In a small gripper, a piston moving 6 mm along its axis must move two jaws 6 mm each, in opposite directions across it. Design the piece that links piston and jaws.

- Levels are below the mounting face, with the jaws open. To shut them, the piston rises 6 mm. The piston's hub seats at 11.3 mm on a 5 mm diameter and is held by a central M2.5 screw.
- From 12.5 to 18 mm a cover guides and seals a 5 mm diameter.
- The jaws lie on either side of the axis. Each has an open keyway 2.76 mm wide at 45 degrees, the two slanting opposite ways (seen from the front, the rear one rises to the right, the front one to the left) and crossing the axis at 26.5 mm. They reach from 2.56 to 4.5 mm off the centre plane.
- Between the keyways there is 5.1 mm of room, 6.4 mm long. A plate closes it below, at 28.5 mm.
- Piston force: 196 N at 6 bar, 261 N at 8 bar, shared by both jaws.
- Millions of strokes with little grease. 10,000 a year.

Equal travel of piston and jaw asks for 45 degrees, which the keyways already have. I make rod and wedge in one piece, since a joint in a 5 mm rod would be its weakest place.

The head is a block 6 x 5 x 3.4 mm with a slanted key on each side. The keys are 2.7 mm thick, which leaves 0.03 mm a side, and reach 4.3 mm from the centre, short of the keyway's floor. At 8 bar each key carries 131 N along the rod, or 131 / sin 45 = 185 N on its flank. Over about 3.9 x 1.4 mm that is 34 N/mm², fine for a hardened, ground face.

That holds once the flanks have bedded in. The jaws also push the keys sideways, 131 N each in opposite ways and 3.3 mm off the axis, which twists the head with 131 x 6.6 = 865 N·mm. The round rod can't hold that, so the head turns about a degree in its play, until two of its upright edges bear on the jaws with 865 / 6 = 144 N each. At first the flanks then touch along an edge too. The head's sides must therefore be ground like the keys, and its four upright edges, drawn sharp, rounded to about 0.2 mm. Wear at these places is still to be tested.

So it is 16MnCr5: turned, the head milled, case-hardened with the thread masked, since so fine a thread would harden through and turn brittle, then rod, keys and the head's sides ground. The rod is 4.96 mm to run in its guide, has a chamfer that leads it through the seal, and takes the piston's screw in an M2.5 thread.

The part in CadQuery (millimetres):

```python
"""B wedge."""

import math
import cadquery as cq

PITCH = {2: 0.4, 2.5: 0.45, 3: 0.5, 4: 0.7, 5: 0.8, 6: 1}
CORE = {2: 1.6, 2.5: 2.05, 3: 2.5, 4: 3.3, 5: 4.2, 6: 5}
JIG_POINT = 118
LEAD = 0.3  # lead-in at the mouth of threads and seats
RUN = 0.04  # running clearance, off the shaft
BACK = (0, 1, 0)


B_BORE_TOP = 2
B_STROKE = 6
B_PISTON_LENGTH = 4.5
B_COVER_TOP = B_BORE_TOP + B_STROKE + B_PISTON_LENGTH
B_ROD, B_ROD_SPIGOT = 5, 1.2
B_ROD_TOP = B_COVER_TOP - B_ROD_SPIGOT
B_JAW_WIDTH = 15
B_HEAD, B_HEAD_LEVEL = (6, 3.4), 26.5  # the wedge's length and height
B_SLANT = (45, 0, B_HEAD_LEVEL)
B_KEY = 2.7
B_KEY_Y = 4.3


def slanted(angle, x, level):
    """Sketches across a line that rises to the right through x, level: y, and the height over the line; extrudes along it."""
    a = math.radians(angle)
    return cq.Workplane(cq.Plane(origin=(x, 0, -level), xDir=BACK, normal=(math.sin(a), 0, math.cos(a))))


def tapped(at, d, thread, point):
    """The cutter for a tapped hole down from a point: thread, core and drill point."""
    r, core = d / 2, CORE[d] / 2
    deep = round(thread + 1.7 * PITCH[d], 1)
    tip = core * math.tan(math.radians(90 - point / 2))
    return (
        cq.Workplane("XZ", origin=at)
        .polyline([(0, 0), (r, 0), (r, -thread), (core, -thread), (core, -deep), (0, -deep - tip)])
        .close()
        .revolve(360, (0, 0), (0, 1))
    )


key = (
    slanted(*B_SLANT)
    .polyline([
        (0, -B_KEY / 2),
        (B_KEY_Y - LEAD, -B_KEY / 2),
        (B_KEY_Y, -B_KEY / 2 + LEAD),
        (B_KEY_Y, B_KEY / 2 - LEAD),
        (B_KEY_Y - LEAD, B_KEY / 2),
        (0, B_KEY / 2),
    ])
    .close()
    .extrude(B_HEAD[0], both=True)
    .intersect(cq.Workplane("XY", origin=(0, 0, -B_HEAD_LEVEL)).box(B_HEAD[0], B_JAW_WIDTH, B_HEAD[1]))
)

rod = (
    cq.Workplane("XY", origin=(0, 0, -B_HEAD_LEVEL))
    .circle((B_ROD - RUN) / 2)
    .extrude(B_HEAD_LEVEL - B_ROD_TOP)
    .faces(">Z")
    .edges()
    .chamfer(LEAD)
)

wedge = (
    cq.Workplane("XY", origin=(0, 0, -B_HEAD_LEVEL))
    .box(B_HEAD[0], B_ROD, B_HEAD[1])
    .union(key)
    .union(key.rotate((0, 0, 0), (0, 0, 1), 180))
    .union(rod)
    .cut(tapped((0, 0, -B_ROD_TOP), 2.5, 5.5, JIG_POINT))
)

result = wedge
```
